This cover hides the wiring hatch of a wall-mounted charger and is the only outer piece the fitter removes. Coordinates: x from the centreline, y up from the case's lower edge, z forward from the tub's back.

- Lid: flat at z 85. The cover stands inside its 230 mm wide rim, by 4.1 mm at y 127 and 0.9 mm at the lower edge; the rim's sides close in toward the foot. A lug at x 0, y 4.5 has an M3 thread facing down at z 89.5. Ribs at y 55 and 100 stand up to z 89 and end 0.5 mm inside the cover's skirt, to guide it.
- Upper cover: meets it at y 127, flush, with its front at z 109, flat to x ±98 and rounded back from there at a 40 mm radius, to about 15° at the sides. Its inner face there is at z 106.2, with 9 mm wide dents at (±66, 130.5).
- Clear of screw heads: z 93.1 at (±44, 26/118) and z 98.4 at (±85, 120).
- Removed by one screw from below, and must not drop when that is out.
- 5 J blow, sun and rain, 50 °C.
- Needed: 20,000 a year.

One screw has to hold a cover about 220 mm wide, so the upper edge is held without any. Three tongues, 20 mm wide and 1.8 mm thick, reach 5 mm under the upper cover. Two carry beads that snap about 0.4 mm into its dents and hold the cover while the screw is out. It comes off by sliding down and then forward.

The M3 screw is countersunk into a thickened pad at the foot, where it pulls the cover onto the lid's lug.

The walls are 3 mm polycarbonate for the blow. Over the lower hatch screws the inside is at z 100.4, so the shell can flex 7 mm before it touches a head.

The front curves back by about 8 mm toward the foot, between two 28° facets that widen downward. They carry on the upper cover's lines.

It is injection moulded, with 4° of draft on the skirt; a slide forms the screw hole.

CAD program (CadQuery, mm):

```python
"""Lower cover."""

from math import radians, tan
import cadquery as cq

WIDTH, HEIGHT, CORNER = 230, 354, 25
WAIST, FOOT, SAG = 210, 216, 3.5  # the sides close in below the waist; the lower edge is bowed
WALL = 3
LID_TOP = 85
FRONT = 110
BORDER, SEAM, SKIRT_DRAFT = 4.5, 127, 4
FALL, DROP = 180, 9  # below FALL the front curves back
CREASE, CREASE_FOOT, FACET = 121, 76, 28
TONGUES = [(x, SEAM) for x in (-66, 0, 66)]
TONGUE_Z = 105.9
COVER_SCREW_Z = 89.5
BEADS, BEAD_TOP = [(x, y + 3.5) for x, y in TONGUES if x], TONGUE_Z + 0.8


def pads(spots, length, width, tip, root, draft=0.7):
    """Drafted ribs, lugs or pockets: length by width at the tip, wider toward the root."""
    more = 2 * abs(tip - root) * tan(radians(draft))
    pad = (
        cq.Workplane("XY", origin=(0, 0, root))
        .rect(length + more, width + more)
        .workplane(offset=tip - root)
        .rect(length, width)
        .loft(ruled=True)
        .val()
    )
    return cq.Workplane("XY").pushPoints(spots).eachpoint(lambda loc: pad.moved(loc))


def outline(z, inset=0, border=0):
    """The case seen from the front, moved in by inset. The border narrows toward the lower edge."""
    half, foot, top, low = WIDTH / 2 - inset - border, FOOT / 2 - inset - border / 2, HEIGHT - inset - border, inset + border / 5
    side = cq.Edge.makeTangentArc(cq.Vector(half, WAIST, 0), cq.Vector(0, -1, 0), cq.Vector(foot, low + SAG, 0))
    x, y, _ = side.positionAt(0.5).toTuple()
    wire = (
        cq.Workplane("XY", origin=(0, 0, z))
        .moveTo(-half, WAIST)
        .lineTo(-half, top)
        .lineTo(half, top)
        .lineTo(half, WAIST)
        .threePointArc((x, y), (foot, low + SAG))
        .threePointArc((0, low), (-foot, low + SAG))
        .threePointArc((-x, y), (-half, WAIST))
        .close()
        .val()
    )
    corners = [v for v in wire.Vertices() if abs(v.Y - WAIST) > 1]
    return wire.fillet2D(CORNER - inset - border * 0.8, corners)


def slab(z0, z1, inset, draft, border=0):
    """The outline drawn from z0 to z1, narrowing by the draft."""
    return cq.Solid.makeLoft([outline(z, inset + abs(z - z0) * tan(radians(draft)), border) for z in (z0, z1)], True)


def cover_form(inset):
    """Both covers as one solid, moved in by inset: a flat front that falls back between two widening facets."""
    def section(y):
        t = 1 - y / FALL
        z, x = FRONT - inset - DROP * t * t, CREASE + (CREASE_FOOT - CREASE) * t - inset / 4
        low = z - 60 * tan(radians(FACET))
        points = [(x + 60, low), (x, z), (-x, z), (-x - 60, low)]
        wire = cq.Wire.makePolygon([cq.Vector(*p) for p in points], close=True)
        wire = wire.fillet2D(40 - inset, [v for v in wire.Vertices() if v.Y > low + 1])
        return wire.moved(cq.Plane.named("XZ", (0, y, 0)).location)

    upper = cq.Solid.extrudeLinear(section(FALL), [], cq.Vector(0, HEIGHT - FALL, 0))
    form = (
        cq.Workplane(obj=cq.Solid.makeLoft([section(FALL * k / 4) for k in range(5)]))
        .union(cq.Workplane(obj=upper))
        .intersect(cq.Workplane(obj=slab(LID_TOP, FRONT + 5, inset, SKIRT_DRAFT, BORDER)))
    )
    if not inset:
        faces = form.faces().vals()
        skirt = [f for f in faces if abs(f.normalAt().z) < 0.2]
        crown = [e for f in faces if f.normalAt().z > 0.5 for e in f.Edges()]
        rim = [e for f in skirt for e in f.Edges() if any(e.isSame(c) for c in crown)]
        form = form.newObject(rim).fillet(2)
    return form


# everything below the seam, which leans by 1 degree
below_seam = cq.Workplane(
    cq.Plane(origin=(0, SEAM - 0.1, LID_TOP), xDir=(1, 0, 0), normal=(0, -1, -tan(radians(1))))
).box(400, 400, 400, centered=(True, True, False))

# countersunk screw hole, running inward along +Y
screw_hole = (
    cq.Workplane("XY", origin=(0, 0.4, COVER_SCREW_Z))
    .polyline([(0, -6), (3.4, -6), (3.4, 0), (1.7, 1.7), (1.7, 6), (0, 6)])
    .close()
    .revolve(360, (0, 0, 0), (0, 1, 0))
)

cover = (
    cover_form(0)
    .cut(cover_form(WALL))
    .union(pads(TONGUES, 20, 10, TONGUE_Z - 1.8, TONGUE_Z + 1))
    .intersect(below_seam)
    .union(pads(TONGUES, 20, 10, TONGUE_Z - 1.8, TONGUE_Z))  # tongues under the upper cover
    .union(pads(BEADS, 8, 0.5, BEAD_TOP, TONGUE_Z - 0.1, draft=50))  # snap 0.4 into it, and carry the cover while its screw is out
    .union(pads([(0, 1.4)], 30, 2, COVER_SCREW_Z + 5.5, LID_TOP, draft=3))
    .cut(screw_hole)
)

result = cover
```
